A bent conduit of stainless steel 304, 22 mm in outside diameter, carries cables down through the top plate of a machine's foot, by a 22.4 mm hole in the 10 mm plate. This part surrounds the conduit where it enters, steadies it and closes the gap; it is in place on the plate before the conduit is lowered in from above, and the conduit's straight run begins only 10 mm above the plate. The place is indoors and dusty, the load is no more than a knock from a boot, and 180 are needed a year.

A plain ring does this. Its height is set by the bend: the tube is straight only up to 10 mm above the plate, so the ring is 9 mm high and never touches the curve.

The bore is 22.4 mm, the same as the hole, so the tube drops through both without catching; a 0.5 mm chamfer at the top of the bore leads it in. The outside is 28 mm, which leaves a 2.8 mm wall, thick enough to weld to the plate round the foot and to the tube round the top. The outer top edge is chamfered too. I turn it from S235, which welds easily to the plate. The seam to the stainless tube needs 309L filler wire; plain steel wire would leave it brittle and apt to crack.

The part in OpenSCAD (millimetres):

```openscad
// Elbow collar.

$fn = 96;

LEAD = 0.5;
ELBOW_D = 22;
COLLAR_D = 28;
COLLAR_H = 9;

bore_r = (ELBOW_D + 0.4) / 2;
collar_r = COLLAR_D / 2;

// Ring with a lead-in chamfer on both top rims
rotate_extrude()
    polygon([
        [bore_r, 0],
        [collar_r, 0],
        [collar_r, COLLAR_H - LEAD],
        [collar_r - LEAD, COLLAR_H],
        [bore_r + LEAD, COLLAR_H],
        [bore_r, COLLAR_H - LEAD]
    ]);
```
